- Closes a robot's right thigh inside and takes in the hip drive.
- Datum: hip pitch axis, x to the knee, y rearwards; depths from the leg's middle plane.
- Hip output at 20 mm: 60 mm pilot; three 6 mm dowels, 4.8 mm proud, and six M5 on a 42 mm circle. Bearing ring, with shim: 3.7 mm further inboard.
- Thigh body: open edge at 15 mm; hub radius 57 with 3 mm wall, knee end radius 17 at x = 300. M3 threads at (75, −14.5), (151, −0.6), (230, −1.5), (256, 47.8), (153, 49.7), (70, 51.2). Dowels, 4 mm, 2.5 mm proud, at (37.1, −37.1) and (243, −3.5). Radial M3 holes through the hub wall at 100°, 180° and 285°, depth 10.5.
- Knee: 12 mm pin with 18 mm head, 3 mm high; bearing ball's face at 14.5 mm.
- Hip stops, at full travel: radius 45.5 to 55.5 mm, 39° and 59° rearwards, 21 to 34 mm deep on the inboard side.
- 80 N m peak; 50 a year.

All the hip's torque enters the thigh through this plate. At 80 N m each of the three output dowels carries 80 / (3 × 0.021) = 1.27 kN, about 44 MPa on its 4.8 mm of length. That suits 7075 at 5 mm thick, which also fills the depth from 15 to 20 mm.

I mill it from plate to the thigh's outline. A 2.5 mm deep pocket lightens the middle, and the screwed edges stay full.

The hub passes its torque on by more than the edge screws. A curved wall, 6 mm thick and 7.5 mm high, fits inside the thigh's hub and takes the three radial screws.

On the outside a 65 mm collar, 3.7 mm high, centres on the output and clamps its bearing. A lug 13 mm high meets the hip's stops.

At the knee a raised eye sinks the pin's head, and a 0.5 mm collar on the inner face touches only the bearing's ball.

The model, in CadQuery:

```python
"""Right thigh plate."""

import math
import cadquery as cq


def polar(r, angle):
    return (r * math.cos(math.radians(angle)), r * math.sin(math.radians(angle)))


def bolt_circle(d, count, start=0):
    return [polar(d / 2, start + k * 360 / count) for k in range(count)]


LINK = 300
PAD_L = 13
PAD_W = 10
PAD_R = 50.5
SLIP = 0.04
LEAD_IN = 0.5
CLEAR = {2.5: 2.9, 3: 3.4, 4: 4.5, 5: 5.5}
COUNTERBORE = {2.5: 5, 3: 6, 4: 8, 5: 9.5}
NOSE_Z = 60
OUTPUT_Z = 64
OUTPUT_BEARING = (60, 76, 8)  # CRBS 608 V crossed roller bearing
SHIM_T = 0.3  # between inner ring and link; picked 0.03 thicker than the gap that is measured there
MODULE = 0.7
SUN_TEETH = 12
PLANET_TEETH = 48
PIN_CIRCLE = MODULE * (SUN_TEETH + PLANET_TEETH)
PLANET_PINS, OUTPUT_SCREWS = bolt_circle(PIN_CIRCLE, 3), bolt_circle(PIN_CIRCLE, 6, 30)
PIN_D = 6
DOWEL_HOLE = PIN_D + 0.05
HUB_D, HUB_H = 65, OUTPUT_Z - NOSE_Z - SHIM_T  # the collar by which a link sits on the output and clamps its bearing
THIGH_HALF, THIGH_WALL, THIGH_EDGE, COVER_T, THIGH_HUB_R = 20, 3, 4, 5, 57
THIGH = [(0, 0, THIGH_HUB_R), (128, -138, -130), (184, -504, -500), (LINK, 0, 17), (270, 27, 25)]
THIGH_SCREWS = [(75, -14.5), (151, -0.6), (230, -1.5), (256, 47.8), (153, 49.7), (70, 51.2)]
THIGH_DOWELS = [polar(52.5, 315), (243, -3.5)]
HUB_SCREWS, HUB_SCREW_Z, SPIGOT_ARC, SPIGOT_T, SPIGOT_TOP = (100, 180, 285), 10.5, (90, 295), 6, 7.5  # radial, into the plate's spigot
DOWEL_D = 4
DOWEL_SUNK = 2.7
PLATE_POCKET = 2.5
FORK_HALF = THIGH_HALF - COVER_T
KNEE_BEARING = (12, 22, 7)
KNEE_BALL_W = 10
KNEE_BOSS_D = 25.6
KNEE_BOSS_H = 3
KNEE_BOSS_EDGE = 2
KNEE_RECESS = 20
KNEE_COLLAR = 15
KNEE_SEAT = THIGH_HALF - 1
THIGH_SEAT = THIGH_HALF - 3
DOWEL_SLIP = DOWEL_D + 0.05
SHANK_HALF = 13
KNEE_BEARING_Z = SHANK_HALF - KNEE_BEARING[2] / 2
KNEE_FACE = KNEE_BEARING_Z + KNEE_BALL_W / 2
PITCH_LUG = (39, 59)


def tangent_outline(workplane, circles):
    """An outline of circles (x, y, radius) and their tangents, anticlockwise; a negative radius is a hollow."""
    normals = [
        math.degrees(math.atan2(b[1] - a[1], b[0] - a[0]) - math.acos((a[2] - b[2]) / math.dist(a[:2], b[:2])))
        for a, b in zip(circles, circles[1:] + circles[:1])
    ]
    outline = workplane
    for k, (x, y, r) in enumerate(circles):
        sweep = (normals[k] - normals[k - 1]) % math.copysign(360, r)
        offsets = [polar(r, normals[k - 1] + sweep * f) for f in (0, 0.5, 1)]
        start, middle, end = [(x + dx, y + dy) for dx, dy in offsets]
        outline = outline.lineTo(*start) if k else outline.moveTo(*start)
        outline = outline.threePointArc(middle, end)
    return outline.close()


def stop_lug(workplane, start, end):
    """The lug that meets a hip stop's pads, between two angles."""
    middle = (start + end) / 2
    inner, outer = PAD_R - PAD_W / 2, PAD_R + PAD_W / 2
    return (
        workplane.moveTo(*polar(outer, start))
        .threePointArc(polar(outer, middle), polar(outer, end))
        .lineTo(*polar(inner, end))
        .threePointArc(polar(inner, middle), polar(inner, start))
        .close()
    )


def spigot_slot(workplane, start, end):
    """The round-ended arc that fits inside the thigh's hub wall."""
    middle = (start + end) / 2
    outer = THIGH_HUB_R - THIGH_WALL - SLIP
    inner = outer - SPIGOT_T
    return (
        workplane.moveTo(*polar(outer, start))
        .threePointArc(polar(outer, middle), polar(outer, end))
        .tangentArcPoint(polar(inner, end), relative=False)
        .threePointArc(polar(inner, middle), polar(inner, start))
        .tangentArcPoint(polar(outer, start), relative=False)
        .close()
    )


KNEE = [(LINK, 0)]


def level(z):
    return cq.Workplane("XY", origin=(0, 0, z))


cover = (
    tangent_outline(level(FORK_HALF), THIGH)
    .extrude(COVER_T)
    .faces(">Z")
    .edges()
    .fillet(THIGH_EDGE)
)

pocket = (
    level(FORK_HALF)
    .polyline([(58, -14), (130, 5), (242, 5), (242, 42), (58, 44)])
    .close()
    .extrude(PLATE_POCKET)
    .edges("|Z and (<X or >X)")
    .fillet(7)
    .edges(cq.selectors.NearestToPointSelector((130, 5, FORK_HALF + PLATE_POCKET / 2)))
    .fillet(60)
)
cover = cover.cut(pocket)

# The collar, dowel holes and screw holes by which the link sits on an actuator
collar = (
    level(THIGH_HALF)
    .circle(HUB_D / 2)
    .circle(OUTPUT_BEARING[0] / 2)
    .extrude(HUB_H)
    .faces(">Z")
    .edges(cq.selectors.RadiusNthSelector(0))
    .chamfer(LEAD_IN)
)
cover = (
    cover.union(collar)
    .copyWorkplane(level(THIGH_HALF))
    .pushPoints(PLANET_PINS)
    .hole(DOWEL_HOLE)
    .copyWorkplane(level(THIGH_HALF))
    .pushPoints(OUTPUT_SCREWS)
    .hole(CLEAR[5])
)

cover = cover.union(stop_lug(level(THIGH_HALF), *PITCH_LUG).extrude(PAD_L))  # meets the pads of the hip bracket

# The raised eye on a cheek of the thigh's fork, and the collar that bears on the knee bearing's inner ring
knee_boss = (
    level(THIGH_HALF)
    .pushPoints(KNEE)
    .circle(KNEE_BOSS_D / 2)
    .extrude(KNEE_BOSS_H)
    .faces(">Z")
    .edges()
    .chamfer(KNEE_BOSS_EDGE)
)
knee_collar = level(KNEE_FACE).pushPoints(KNEE).circle(KNEE_COLLAR / 2).extrude(FORK_HALF - KNEE_FACE)
cover = (
    cover.union(knee_boss)
    .union(knee_collar)
    .copyWorkplane(level(THIGH_HALF + KNEE_BOSS_H))
    .pushPoints(KNEE)
    .hole(KNEE_RECESS, THIGH_HALF + KNEE_BOSS_H - KNEE_SEAT)
    .copyWorkplane(level(KNEE_SEAT))
    .pushPoints(KNEE)
    .cskHole(KNEE_BEARING[0], KNEE_BEARING[0] + 2 * LEAD_IN, 90)
)

cover = cover.union(spigot_slot(level(SPIGOT_TOP), *SPIGOT_ARC).extrude(FORK_HALF - SPIGOT_TOP))
for a in HUB_SCREWS:
    seat = cq.Plane((*polar(THIGH_HUB_R, a), HUB_SCREW_Z), (0, 0, 1), (*polar(1, a), 0))
    cover = cover.cut(cq.Workplane(seat).circle(3 / 2).extrude(-(THIGH_WALL + SPIGOT_T + 1)))

cover = (
    cover.copyWorkplane(level(THIGH_HALF))
    .pushPoints(THIGH_SCREWS)
    .cboreHole(CLEAR[3], COUNTERBORE[3], THIGH_HALF - THIGH_SEAT)
)
cover = cover.cut(level(FORK_HALF).pushPoints(THIGH_DOWELS).circle(DOWEL_SLIP / 2).extrude(DOWEL_SUNK))

result = cover
```
